- A cross pin that swings with a breaker's handle. It pushes the tripped mechanism back under its latch, and it tells accessory switches where the handle is.
- Distances are from the breaker's centre plane.
- It sits in 4.1 mm holes in the two legs of the handle's yoke, which span 16.2 to 18.2 mm on each side. It must not work out sideways.
- It pushes a steel cradle, 2 mm thick, at the centre. If the toggle sticks, it pushes two links instead, 12.6 to 14.1 mm out on each side.
- Load: the hand gives 120 N at 52 mm from the yoke's pivot; the pin is 18.7 mm from it.
- On the left, switches feel it in a pocket that starts 29 mm out. The opening ends at 33.7 mm.
- On the right there is room to 27 mm, and it is inserted from there.
- Greased contacts, indoors; 60,000 a year.

Resetting loads the pin most. The hand's push becomes 120 × 52 / 18.7 = 334 N, in the middle of a 32.4 mm span between the yoke's legs. A 4 mm pin then sees 334 × 32.4 / 4 / 6.28 mm³ = 430 MPa. Mild steel would bend, and the pin also rubs along the cradle's edge, so I use 100Cr6, hardened right through.

Cold heading forms the head from wire without waste. It is 6 mm in diameter and 1.2 mm thick, and it stops against the right leg with 0.1 mm to spare. Just outside the left leg a rolled groove, 3.2 mm in diameter and 0.65 mm wide, takes a standard retaining washer. The groove lies beyond the loaded span, so it does not weaken the pin where it bends.

On the left the pin runs on to 33 mm from the centre. That puts 4 mm of it inside the pocket for a switch to feel, and keeps it 0.7 mm short of the opening's end.

The model, in CadQuery:

```python
"""Reset pin. Held by its head and a clip. Its long end shows ON, TRIPPED and OFF to switches in the left pocket."""

import cadquery as cq

FIT = 0.1
FINGER_X = 33
PIN_D = 4
GROOVE_D = 3.2
YOKE_T = 2
YOKE_X = 16.2
PIN_HEAD = (6, 1.2)
CLIP_AT = YOKE_X + YOKE_T + FIT
RESET_GROOVE = (-CLIP_AT, -CLIP_AT - 0.65)  # for a retaining washer DIN 6799 3.2


def groove(start, end):
    return (
        cq.Workplane("XY")
        .workplane(offset=start)
        .circle(PIN_D)
        .circle(GROOVE_D / 2)
        .extrude(end - start)
    )


pin = (
    cq.Workplane("XY")
    .workplane(offset=-FINGER_X)
    .circle(PIN_D / 2)
    .extrude(FINGER_X + CLIP_AT)
    .faces(">Z")
    .workplane()
    .circle(PIN_HEAD[0] / 2)
    .extrude(PIN_HEAD[1])
    .cut(groove(*RESET_GROOVE))
)

result = pin
```
